Needed: 300 cams a year that turn a door handle's swing into the stroke of a sliding latch bolt. Measure from the spindle's axis and the door's inner face; left is toward the hinges.

The spindle is 7.94 mm thick with flats 5.94 mm apart. The flats start at a shoulder 0.2 mm behind the door's inner face and end at 4.0 mm. An M3 screw with a 7 mm washer closes the end.

The bolt must move 6 mm left for 25.4° of handle swing. The cam pushes on an upright edge in the bolt, 3 mm left of the axis at rest, which is straight from 8.6 to 14.5 mm below the axis. At rest the cam must also stop against the case's wall, 3 mm right of the axis, which stands only from 7.4 to 8.5 mm below the axis. The case gives it a room 4.6 mm deep and 16 mm across round the spindle, with a well 9 mm across and 7 mm deep in its middle for the washer and the screw's head.

Normal torque is 0.2 N·m, but users pull on when the bolt has reached its stop. Greased, indoors.

The stroke sets the arm. A round tip centred 14 mm from the axis moves 14 × sin 25.4° = 6 mm sideways, whatever point of the bolt's edge it touches. The arm is 6 mm wide with a 3 mm tip radius. At rest one flank therefore touches the bolt, and the other the case's wall.

The hub is 14 mm across and clears its room by 1 mm all round. Its bore is 8 mm with flats 6 mm apart, broached for a close fit on the spindle. At 4 mm thick the cam stands 0.2 mm beyond the spindle's end, so the washer grips it against the shoulder. Another 0.4 mm remains to the floor of the case.

In normal use the tip pushes with 0.2 N·m / 14 mm = 14 N. At the arm's root that is 14 × 7.7 / (4 × 6² / 6) = 4.5 N/mm². A hard pull at the stop can be many times this, hence 17-4PH, milled from flat bar. Fillets of 1.6 mm ease the root.

These fillets set the hub's size. On a hub 15 mm across they would run down to 7.9 mm below the axis and overlap the upper corner of the case's wall, at 7.4 mm, by 0.06 mm, so the cam would stop 0.5° early and hold the bolt 0.1 mm back. On the 14 mm hub they end at 7.3 mm, above the corner, and the flank lies flat on the wall.

The part in FreeCAD (millimetres):

```python
"""Latch cam.

z runs along the spindle's axis, toward the door. z = 0 is the face on the
spindle's shoulder, 0.2 mm behind the door's inner face.
The arm hangs down along -y; the hinges are toward -x.
"""

import FreeCAD as App
import Part
from FreeCAD import Vector

SPINDLE_D = 8
SPINDLE_FLATS = 6
CAM_ARM = 14
CAM_W = 6
CAM_HUB = 14  # ends the arm's fillets above the case's wall
CAM_T = 4


def spindle_section():
    rod = Part.makeCylinder(SPINDLE_D / 2, CAM_T, Vector(0, 0, -CAM_T))
    flats = Part.makeBox(
        SPINDLE_FLATS, 2 * SPINDLE_D, CAM_T,
        Vector(-SPINDLE_FLATS / 2, -SPINDLE_D, -CAM_T),
    )
    return rod.common(flats)


hub = Part.makeCylinder(CAM_HUB / 2, CAM_T, Vector(0, 0, -CAM_T))
arm = Part.makeBox(CAM_W, CAM_ARM, CAM_T, Vector(-CAM_W / 2, -CAM_ARM, -CAM_T))
tip = Part.makeCylinder(CAM_W / 2, CAM_T, Vector(0, -CAM_ARM, -CAM_T))
cam = hub.multiFuse([arm, tip]).removeSplitter()

# The two edges along z where the arm leaves the hub
corners = [
    e for e in cam.Edges
    if isinstance(e.Curve, Part.Line)
    and -CAM_HUB / 2 < e.CenterOfMass.y < -CAM_W / 2
]
cam = cam.makeFillet(1.6, corners)
cam = cam.cut(spindle_section())

result = cam
Part.show(result)
```
